The head of a toy robot is built from bricks and looks boxy. This piece finishes its upper right edge. It is pressed on and pulled off by hand, indoors.

- It stands on a row of five studs that runs front to back: 4.8 mm in diameter, 1.7 mm high, 8 mm apart.
- Datum: the row's middle, at the studs' base.
- On the inner side a stack of plates rises 9.6 mm; its edge is 4.1 mm from the row's middle. From 12 mm ahead of the middle to 4 mm behind it, a further plate with the same edge brings the stack to 12.6 mm.
- On the outer side an antenna swings past at 7.5 mm.
- At the front it continues the flat face of the head, at full height. Toward the rear it should run down to one plate's height, 3.2 mm.
- It must rise above the plates beside it, with heights in steps of 3.2 mm.
- No sharp outer edge.
- Yearly need: 50,000.

Four plates' height, 12.8 mm, is the first step above the stack beside it. The footprint is one stud by five less 0.1 mm a side, 7.8 x 39.8 mm, so it fits the grid next to other bricks.

The front half keeps the full height. From the middle an arc runs down to 3.2 mm at the rear. The upper outer edge is rounded to a radius of 6.4 mm wherever the piece is higher than that, which takes the boxy corner off the head. The other upper edges, among them the arc's outer edge toward the rear and those of the front face, are drawn without a radius. That misses the need for no sharp outer edge: they must get a radius of 0.3 mm, like the upright corners, before the piece is made.

Underneath, a hollow 2.1 mm deep grips the studs by 0.02 mm, between its walls and four small posts. Above it five pockets take out part of the bulk. The tallest stop 4 mm below the top, because higher up they would break into the rounded corner; as it is, about 1 mm is left there. The rearmost is shallow, to stay under the arc.

That is not enough to keep the thick brick from sinking. 4 mm of plastic stays over the tall pockets, up to 5.5 mm over the rearmost and 3.3 mm between them, against side walls of 1.6 mm, so the outer faces will show sink marks. Before the piece is made, the pockets must become one hollow whose roof follows the outer face 1.6 mm beneath it; the four posts then stand down from that roof, each with a 1.6 mm bore. The model below still has the five pockets, and posts without bores.

ABS, injection moulded and parted at the lower rim, keeps the stud grip and, with that change, a smooth face.

CAD program (build123d, mm):

```python
"""Right brow. Rounds off the head's side; along y, with its outer face toward `side`."""

import math
from build123d import *

U = 8  # hole and stud pitch
GAP = 0.1  # each element stays this far inside its cell of the grid
STUD_GRIP = 0.02  # a brick's stiff walls and tubes grip a stud by this much; their cores are fitted at the mould's trial
STUD_D = 4.8
PLATE_H = 3.2
UNDERSIDE = 2.1  # depth of a plate's hollow
DRAFT = 0.6
HEAD_STUDS = (8, 5)
Z = Vector(0, 0, 1)
CUT, KEEP = Mode.SUBTRACT, Mode.INTERSECT


def discs(d, *centres):
    with BuildSketch() as sketch:
        with Locations(*(centres or [(0, 0)])):
            Circle(d / 2)
    return sketch.sketch


def pad(w, h, centre=(0, 0), radius=0.3):
    with BuildSketch() as sketch:
        with Locations(centre):
            RectangleRounded(w, h, radius)
    return sketch.sketch


def drafted(sketch, start, end, mode=Mode.ADD, angle=DRAFT):
    """Extrudes a sketch from z = start to z = end, narrowing on the way."""
    neutral, prisms = Plane((0, 0, start), z_dir=Z * (end - start)), []
    for face in (Pos(0, 0, start) * sketch).faces():
        prism = extrude(face, abs(end - start), dir=neutral.z_dir, mode=Mode.PRIVATE).solid()
        prisms.append(prism.draft([wall for wall in prism.faces() if abs(wall.normal_at().Z) < 0.5], neutral, angle) if angle else prism)
    add(prisms, mode=mode)


def straight(sketch, start, end, mode=Mode.ADD, plane=Plane.XY):
    return extrude(plane.offset(start) * sketch, end - start, dir=plane.z_dir, mode=mode)


def across(sketch, mode, width=6 * U):
    """Extrudes a sketch in x and z through the piece along y."""
    straight(sketch, -width / 2, width / 2, mode, Plane.XZ)


def stud_grid(nx, ny, centre=(0, 0)):
    return [(centre[0] + (i - (nx - 1) / 2) * U, centre[1] + (k - (ny - 1) / 2) * U) for i in range(nx) for k in range(ny)]


def footprint(nx, ny, centre=(0, 0)):
    return pad(nx * U - 2 * GAP, ny * U - 2 * GAP, centre)


def underside(nx, ny, depth=UNDERSIDE, centre=(0, 0)):
    """The hollow under a brick, whose walls and tubes grip the studs below."""
    room, wide = U - STUD_D + STUD_GRIP, min(nx, ny) > 1
    angle = DRAFT * (depth > PLATE_H)
    posts = stud_grid(max(nx - 1, 1), max(ny - 1, 1), centre)
    post_d = (U * math.sqrt(2) if wide else U) - STUD_D + STUD_GRIP
    with BuildPart() as hollow:
        drafted(pad(nx * U - room, ny * U - room, centre), 0, depth, angle=angle)
        drafted(discs(post_d + 2 * depth * math.tan(math.radians(angle)), *posts), depth, 0, CUT, angle)
        if wide:
            drafted(discs(post_d - 2, *posts), 0, depth, angle=angle)
    return hollow.part


side = -1

ny, high, r = HEAD_STUDS[1], 4 * PLATE_H, 6.4
half = ny * U / 2
with BuildSketch() as profile:
    with BuildLine():
        Polyline((0, high), (-half, high), (-half, 0), (half, 0), (half, PLATE_H))
        ThreePointArc((half, PLATE_H), (11, high - 2.6), (0, high))
    make_face()
with BuildPart() as brow:
    drafted(footprint(1, ny), 0, high)
    straight(profile.sketch, -U, U, KEEP, Plane.YZ)
    across(pad(3 * U, 3 * high, (side * (U / 2 - GAP - 1.5 * U), -0.5 * high), r), KEEP)
    add(underside(1, ny), mode=CUT)
    for y, top in ((-2 * U, high - 4), (-U, high - 4), (0, high - 4), (U, high - 4.4), (2 * U, PLATE_H)):
        drafted(pad(4.6, 4.7, (0, y)), UNDERSIDE, top, CUT)

result = brow.part
```
